A tapping screw that locks an air duct to an oil cooler needs a fixing point behind the core, where it may be pushed down with 200 N. From the screw's axis, the flat top of the cooler's aluminium side plate begins 13 mm forward and runs on for 44 mm; the plate is 1.5 mm thick, and brazed fins leave no access from below. The screw bites in a bought U-shaped clip nut, 15.5 mm wide, which slides over a panel 2.5 to 3.2 mm thick, reaches 7.4 mm from the axis to its fold and snaps a 7 mm half ring into the panel's hole; 20,000 fixing points are needed a year, exposed to salt and water.

The screw sits beyond the plate, so this is a short cantilever: a flat strip of 6061, blanked, welded along both sides to the plate and painted. Welding needs no access from below.

Bending is greatest where the plate's flat ends, 13 mm from the screw. With a section of 19 x 3, the stress is 200 × 13 / 28.5 = 91 MPa, and the alloy keeps 110 beside a weld. A thickness of 2.5 would also fit the nut, but would reach 131 MPa.

The strip runs 40.5 forward of the screw, so 27.5 lies on the flat. Over that length, the pull at the foot is only about 200 × 13 / 27.5 = 95 N.

The free end stops 7.2 from the axis, just short of the nut's fold. A 7.2 hole takes the half ring. The free corners are rounded to 3, which helps the nut slide on.

The model, in CadQuery:

```python
"""Tab."""

import cadquery as cq

TAB_W = 19
TAB_T = 3
TAB_FOOT = -40.5
TAB_END = 7.2
TAB_HOLE = 7.2

result = (
    cq.Workplane("XY", origin=(0, TAB_FOOT, 0))
    .box(TAB_W, TAB_END - TAB_FOOT, TAB_T, centered=(True, False, False))
    .edges("|Z").edges("<Y").fillet(1.5)
    .edges("|Z").edges(">Y").fillet(3)
    .faces(">Z").workplane(origin=(0, 0, 0))
    .hole(TAB_HOLE)
)
```
